In a cycloidal reducer, three discs wobble round the axis and push nine pins round with them. Your part turns loosely on each pin, so that the discs roll on it instead of rubbing.

The pin is hardened, 12 m6 (12.007 to 12.018). The discs' holes are 17.402 and circle the pin with a throw of 0.7. Taking the first disc's outer face as zero, the three discs end at 32.8; solid shoulders stand at -0.3 and 33.1. At peak torque one disc presses with about 3.3 kN, at a different angle from its neighbours.

All play here, sitting on a 42 mm radius, shows at the output, where the whole gear may have 1.7 arcmin. It runs in grease. We need 18,000 a year, and sorting by size is acceptable.

A hole of 17.402, less twice the throw of 0.7, leaves 16.002. I grind the outside to 16 and keep 0.002 of play there. Even grade 5 would let the outside vary by 0.008, so the rollers are sorted by it too, in steps of 0.002, and each set of nine is picked to suit its discs.

The bore is the harder choice. At exactly 12 it would jam on every m6 pin. At 12.02 H5 it is 12.020 to 12.028, so even the largest pin turns in the smallest roller. Taken at random, a pair could have up to 0.021 of play, which on a 42 mm radius is the whole 1.7 arcmin. Pairing rollers and pins by grade, in steps of 0.002, holds it to between 0.008 and 0.015. With the 0.002 in the discs' holes that makes about 0.017 at worst, or 1.4 arcmin, and leaves 0.3 for the rest of the gear.

The wall comes out at 2 mm, loaded hard on one side, so it is 100Cr6 hardened to 60 HRC, turned first and ground inside and out afterwards. One roller 32.8 long covers all three discs and still has 0.6 of end play between the shoulders. Chamfers of 0.3 ease it over the pin and into the holes.

CAD program (OpenSCAD, mm):

```openscad
// Output roller.

$fn = 96;

DRIVE_PIN_D = 12;
ROLLER_D = 16;
ROLLER_L = 32.8;
ROLLER_PLAY = 0.02;  // the bore is H5 on this size, so that it turns on the largest m6 pin; paired by grade, it runs with 0.008 to 0.015

// A turned ring with its chamfers worked in.
module ring(bore, outside, start, end, edge = 0.3) {
    ri = bore / 2;
    ro = outside / 2;
    rotate_extrude()
        polygon([
            [ri + edge, start], [ro - edge, start],
            [ro, start + edge], [ro, end - edge],
            [ro - edge, end], [ri + edge, end],
            [ri, end - edge], [ri, start + edge]
        ]);
}

ring(DRIVE_PIN_D + ROLLER_PLAY, ROLLER_D, 0, ROLLER_L);
```
